A 25 mm leg tube turns inside this upright hinge sleeve of a folding walking frame; the same piece serves left and right. Measured from its top end, a flat oval steel bar 40 mm high is welded on at 86 mm, and an 8 mm button standing out of the leg sits at 141 mm, or at 159 mm when the sleeve is lifted. The button is full width out to 15 mm from the axis and has 0.2 mm of play in the leg. At 141 mm the leg must turn 94° from open to folded and stop about 0.5° past open; at 159 mm it must go 12° past open. Plastic rings for 29 mm tube snap over both ends, each with a 3 mm lip and a 0.45 mm bead that sits 5 to 7.5 mm from the end. The lower lip must stay 0.5 mm above a washer whose top is at 189.5 mm. A snag turns the leg with 24 Nm. We need 100,000 a year.

The button stops the leg on the end of a slot, so the slot's edge sets the material. 24 Nm at the wall's mean radius of 13.75 mm is 1,745 N; on 8 × 1.5 mm that is 145 MPa, which S355 steel carries, also after welding. The tube is 29 × 1.5 mm. Its 26 mm bore clears the leg by 0.5 mm all round, so only the plastic rings touch it.

Two cross slots, 8.4 mm wide, lie 141 and 159 mm down, with 9.6 mm of wall between them. The upper one spans 93° between its end centres; play at the button adds about 2.5°. The lower one is 11.5° longer at each end. Only one of these longer ends is used on a given side, but this symmetry lets one piece serve both hands.

The length is 186 mm, which leaves the 0.5 mm above the washer. The grooves for the rings are 0.5 mm deep and leave 1 mm of wall. The tube is sawn and grooved; the slot ends are drilled and the wall between them milled away.

The part in FreeCAD (millimetres):

```python
"""Sleeve. The upper slot ends with the side open (fixed mode); the lower one lets it step (reciprocal mode)."""

import FreeCAD as App
import Part
from FreeCAD import Vector

SIDES = (-1, 1)
HOLE_D = 8.4
SLEEVE_D = 29
SLEEVE_TOP = 103
SLEEVE_L = 186
SLEEVE_WALL = 1.5
MODE_AT, SLOT_PITCH = 244, 18
SWING, STEP = 93, 12                    # arc of the upper slot; how far the lower one lets a side step outward
OVERTRAVEL = 0.5                        # degrees that a side can open past the lock, so that the lock engages before the stop
GROOVE_AT = 5
GROOVE_W = 2.5
GROOVE_DEPTH = 0.5

SLOTS = [(MODE_AT - SLEEVE_TOP, SWING), (MODE_AT + SLOT_PITCH - SLEEVE_TOP, SWING + 2 * (STEP - OVERTRAVEL))]

X, Y, Z = Vector(1, 0, 0), Vector(0, 1, 0), Vector(0, 0, 1)


def ring(outer_r, inner_r, z, height):
    base = Vector(0, 0, z)
    return Part.makeCylinder(outer_r, height, base).cut(Part.makeCylinder(inner_r, height, base))


def grooved_tube(d, wall, length):
    tube = ring(d / 2, d / 2 - wall, -length, length)
    for z in (-GROOVE_AT - GROOVE_W, GROOVE_AT - length):
        tube = tube.cut(ring(d, d / 2 - GROOVE_DEPTH, z, GROOVE_W))
    return tube


sleeve = grooved_tube(SLEEVE_D, SLEEVE_WALL, SLEEVE_L)
for depth, arc in SLOTS:
    slot = Part.makeCylinder(SLEEVE_D, HOLE_D, Vector(0, 0, -depth - HOLE_D / 2), Z, arc)
    sleeve = sleeve.cut(slot.rotated(Vector(), Z, 90 - arc / 2))
    hole = Part.makeCylinder(HOLE_D / 2, SLEEVE_D, Vector(0, 0, -depth), Y)
    for end in SIDES:
        sleeve = sleeve.cut(hole.rotated(Vector(), Z, end * arc / 2))

result = sleeve.removeSplitter()
Part.show(result)
```
